We need the end plate that holds the undriven end of a ball screw and stops the carriage. Take the base's end face as x = 0, the machine bed as z = 0 and the centreline as y = 0; the plate lies on the −x side.

The base's end is 42 wide and 23.5 high. It offers M4 threads at y = ±16.5, z = 10, and 3 mm dowels standing out 4 mm at y = ±18.2, z = 4. The screw's axis is at z = 41. Its 10 × 22 × 6 angular contact bearing lies flush with x = 0, with a 16 × 22 × 0.3 shim behind it; the inner ring is 13.8 across and turns.

Thrust and preload push the outer ring toward −x with up to 920 N. The carriage, 42 wide, strikes the inner face. Load plates sweep past at z = 56.5, and nothing may touch the bed. Quantity: 1,200 a year.

The thrust acts 31 mm above the fixing screws, so this plate works as a cantilever. I mill it from 6061-T6 flat bar, 42 mm wide and 7.5 mm thick.

The thickness is the 6.3 mm seat for bearing and shim plus a 1.2 mm lip. The lip's 15.5 mm hole clears the turning inner ring. The weakest section runs through the two screw counterbores, where about 27 mm of full-thickness width remains: 920 × 31 / 255 = 112 N/mm², less than half the alloy's yield.

The 22 mm seat, the dowel holes and the fixing holes are cut in one set-up from the inner face, so the bearing stands true to the dowels. The dowel holes are reamed to 3.02 mm and slide on. Counterbores 4.4 mm deep bury the M4 heads.

The plate starts 0.3 mm above the bed and ends at 55.5 mm, 1 mm under a passing load plate. It is tumbled, then black anodised with the fits masked.

CAD program (build123d, mm):

```python
"""Far plate."""

from build123d import *

WIDTH = 42                      # base, plate and carriage
TOP_Z = 55.5                    # 1 mm under the load plates
AXIS_Z = 41
EDGE = 0.3                      # broken edges and hole mouths
LEAD_IN = 0.5                   # mouths of seats
CORNER_R = 0.5
M4_CLEAR = 4.5
M4_SINK = 7.4
DOWEL_D = 3
DOWEL_FREE = DOWEL_D + 0.02
DOWEL_CORE, DOWEL_REAM, DOWEL_DRILL = 2.8, 4.5, 5.2
END_DOWELS = [(-18.2, 4), (18.2, 4)]
PORT_Y, PORT_Z = 16.5, 10
FAR_T, FAR_HOLE = 7.5, 15.5
FAR_BOTTOM = 0.3                # the plate stays clear of the bed that the base is bolted to
PLATE_SINK = 4.4
BEARING_D = 22
BEARING_W = 6
SEAT_D = BEARING_D              # H7: the outer ring slides in, up to the shim on the lip
SHIM_T = 0.3
FAR_SEAT = BEARING_W + SHIM_T
PORTS = [(-PORT_Y, PORT_Z), (PORT_Y, PORT_Z)]


def facing(x, way, points):
    """Places (y, z) on the face at x that looks along way (+1 or -1)."""
    return [Plane((x, y, z), z_dir=(way, 0, 0)) for y, z in points]


def hole(*steps, mouth=EDGE, point=False):
    """The room of a stepped hole under z = 0: (diameter, depth) from the mouth down, with a drill's point or a flat floor."""
    radius = steps[0][0] / 2
    outline, top = [(0, 0), (radius + mouth, 0)], mouth
    for d, depth in steps:
        outline += [(d / 2, -top), (d / 2, -depth)]
        top = depth
    outline.append((0, -top - point * 0.182 * steps[-1][0]))
    with BuildPart() as room:
        with BuildSketch(Plane.XZ):
            Polygon(*dict.fromkeys(outline), align=None)
        revolve(axis=Axis.Z)
    return room.part


def dowel_hole(d):
    return hole((d, DOWEL_REAM), (DOWEL_CORE, DOWEL_DRILL), point=True)


with BuildPart() as plate:
    with BuildSketch(Plane.YZ):
        with Locations((0, FAR_BOTTOM)):
            RectangleRounded(WIDTH, TOP_Z - FAR_BOTTOM, CORNER_R, align=(Align.CENTER, Align.MIN))
    extrude(amount=-FAR_T)
    chamfer(plate.faces().filter_by(Axis.X).edges(), EDGE)
    with Locations(*facing(0, 1, [(0, AXIS_Z)])):       # seat of a 7900 bearing and its shim
        add(hole((SEAT_D, FAR_SEAT), (FAR_HOLE, FAR_T), mouth=LEAD_IN), mode=Mode.SUBTRACT)
    chamfer(plate.faces().sort_by(Axis.X)[0].inner_wires()[0].edges(), EDGE)
    with Locations(*facing(-FAR_T, -1, PORTS)):
        CounterBoreHole(M4_CLEAR / 2, M4_SINK / 2, PLATE_SINK)
    with Locations(*facing(0, 1, END_DOWELS)):
        add(dowel_hole(DOWEL_FREE), mode=Mode.SUBTRACT)

result = plate.part
```
